- Limits the oil pressure in a vacuum pump to about 3 bar by spilling the excess, and evens out the oil pump's 23 pulses a second.
- It slides in a bore in an iron plate, 12 mm wide and 17 mm deep from the plate's face. At the bottom a 10 mm recess, 1 mm deep, brings the pressure oil.
- A spill groove, 5 mm wide, cuts one side of the bore from the plate's face to 14 mm deep.
- A flat lid closes the bore at the face and backs the spring: 9.6 mm outside, 20.5 mm long when free, 4.8 N/mm, 7.7 mm when solid.
- Travel wanted: 5 mm, ending at the lid.
- Mineral oil at up to 100 °C, at times with water in it.
- 600 a year.

The bore is 17 mm deep and the travel 5 mm, so the plunger is 12 mm long and the lid itself is the stop. I turn it from 303 bar: it cuts easily, and water in the oil won't rust it. The iron bore can still rust and hold the plunger fast, so watery oil must be changed before the pump stands for long.

At 11.96 mm it has 0.04 mm of play, enough to slide freely with little leakage.

It is hollow, because a solid one would leave the spring only 5 mm. A 10 mm pocket, 10.5 mm deep, gives the spring 15.5 mm at rest and 10.5 mm at full travel, still above its solid length. That leaves a wall of 1 mm and a crown of 1.5 mm.

The crown's edge is chamfered over 0.8 mm of length, so the full diameter overlaps the spill groove's end by 2.2 mm at rest. When the plunger has moved that far, the spring is squeezed by 7.2 mm, and oil spills at 7.2 × 4.8 / 112 mm² = 0.31 MPa, or 3.1 bar. The travel before that takes up the pulses.

The model, in build123d:

```python
"""Relief plunger."""

from build123d import *

RELIEF_D, RELIEF_DEPTH, RELIEF_LIFT = 12, 17, 5  # a plunger that evens out the pump's pulses and spills at 3 bar
PLUNGER_L = RELIEF_DEPTH - RELIEF_LIFT
PLUNGER_BORE = 10
PLUNGER_POCKET = 10.5
DOWN = (Align.CENTER, Align.CENTER, Align.MAX)


def on(side, level, points):
    """Places on the face that looks toward side; points give the other two coordinates."""
    k = "XYZ".index(side[1])
    way = [(side[0] + "1" if i == k else 0) for i in range(3)]
    return [Plane((*p[:k], level, *p[k:]), z_dir=tuple(map(int, way))).location for p in points]


def holes(places, d, depth):
    with Locations(*places):
        Cylinder(d / 2, depth, align=DOWN, mode=Mode.SUBTRACT)


def turned(profile):
    """A solid of revolution about z from (diameter, z) corners; a third number rounds that corner."""
    with BuildPart() as piece:
        with BuildSketch(Plane.XZ):
            add(outline([(d / 2, *rest) for d, *rest in profile]))
        revolve(axis=Axis.Z)
    return piece.part


def outline(corners):
    """A polygon of (u, v) corners; a third number rounds that corner."""
    with BuildSketch() as shape:
        with BuildLine():
            Polyline(*[c[:2] for c in corners], close=True)
        make_face()
        for u, v, radius in (c for c in corners if len(c) == 3):
            fillet(shape.vertices().sort_by_distance((u, v, 0))[0], radius)
    return shape.sketch


PLUNGER = [(RELIEF_D - 0.8, PLUNGER_L), (RELIEF_D - 0.04, PLUNGER_L - 0.8), (RELIEF_D - 0.04, 0)]

with BuildPart() as plunger:
    add(turned([(0, PLUNGER_L), *PLUNGER, (0, 0)]))
    holes(on("-Z", 0, [(0, 0)]), PLUNGER_BORE, PLUNGER_POCKET)

result = plunger.part
```
